An aircraft's rear motor sits on a removable cup. The foam tail needs a hard seat for that cup. 200 a year.

Datum: the motor's axis at the tail's rear face; z forward, y up.

- Cup: 18.7 mm diameter, z 0 to 26, to sit on the axis without rattle. On its right is a key 2 mm wide, 5.5 mm long from the rear, reaching 10.45 mm from the axis.
- Cup screw: 2.2 mm tapping, from above at z 17; its head bears at y 13.5, and it threads into the cup.
- Below, a cover is held by a 2.2 x 6.5 mm tapping screw at z 23, which clamps at y -15.2.
- A plug of 11.9 x 5.2 mm on the motor's leads passes forward.
- Tail: two foam halves, joined at y 0 and bonded round this part; at least 14.7 mm from the axis to the skin at each side.
- Thrust 4.5 N forward; torque 0.06 N m.

One screw has to hold the cup and also centre it. I make the bore 19.2 mm, for an easy sliding fit, and set it 0.25 mm low. The screw passes through a 2.5 mm hole in the upper boss and draws the cup up against the bore's top, which puts it on the axis.

The tube is 21.6 mm across, with walls from 0.95 mm below to 1.45 mm above. A 1.5 mm wall at the front stops the cup and takes the thrust. Its 15 mm opening passes the plug, whose diagonal is 13 mm. The screw also keeps the cup from turning: 0.06 N m is only 6.4 N at the bore's top, 9.35 mm from the axis. A slot 3 mm wide takes the key with 0.5 mm to spare on each side, more than the screw has in its hole, so the key sets the cup the right way round and stops it only if the screw is lost.

Two flat wings, 28 mm across and 1.6 mm thick, lie in the joint between the foam halves. They keep the socket from turning or sliding.

A lower boss with a 1.7 mm pilot hole takes the cover's screw. Printing in PA12 gives tube, bosses and wings in one piece, and the cover's screw cuts its own thread.

CAD program (FreeCAD, mm):

```python
"""Motor socket. Bonded into the tail; z points aft and y up."""

import FreeCAD as App
import Part
from FreeCAD import Vector

TAIL = 273.5  # station of the body's rear face
CHAMFER = 0.3
SERVICE_SCREW, SERVICE_SEAT = 250.5, (-16.6, -15.2)  # the service cover's screw: its station, and the heights of its head's seat and of the boss's face
CUP_D = 18.7
CUP_L = 26
CUP_PLAY = 0.5
SOCKET_D = 21.6
TAIL_SCREW = 256.5
TAIL_BOSS = 13.5

UP = Vector(0, 1, 0)
tail_screw = Vector(0, 0, TAIL_SCREW - TAIL)
service_screw = Vector(0, SERVICE_SEAT[1], SERVICE_SCREW - TAIL)

socket = Part.makeCylinder(SOCKET_D / 2, CUP_L + 1.5, Vector(0, 0, -CUP_L - 1.5))
socket = socket.multiFuse([
    Part.makeBox(28, 1.6, 10, Vector(-14, -0.8, 255 - TAIL - 5)),
    Part.makeCylinder(3, TAIL_BOSS, tail_screw, UP),
    Part.makeCylinder(2.8, 7, service_screw, UP),  # boss for the service cover's screw
]).removeSplitter()
socket = socket.cut(Part.makeCylinder(0.85, 7, service_screw, UP))

# the bore lies low, so that the screw draws the cup up onto the axis
socket = socket.cut(Part.makeCylinder((CUP_D + CUP_PLAY) / 2, CUP_L, Vector(0, -CUP_PLAY / 2, -CUP_L)))
lead_in = CUP_PLAY / 2 + CHAMFER
socket = socket.cut(Part.makeCone(CUP_D / 2, (CUP_D + CUP_PLAY) / 2 + CHAMFER, lead_in, Vector(0, -CUP_PLAY / 2, -lead_in)))
socket = socket.cut(Part.makeCylinder(7.5, CUP_L + 2, Vector(0, 0, -CUP_L - 2)))

# the cup's key
key_width = 2 + 2 * CUP_PLAY
socket = socket.cut(Part.makeBox(4, key_width, 6, Vector(CUP_D / 2 - 2, -key_width / 2, -6)))
socket = socket.cut(Part.makeCylinder(1.25, TAIL_BOSS, tail_screw, UP))

result = socket.removeSplitter()
Part.show(result)
```
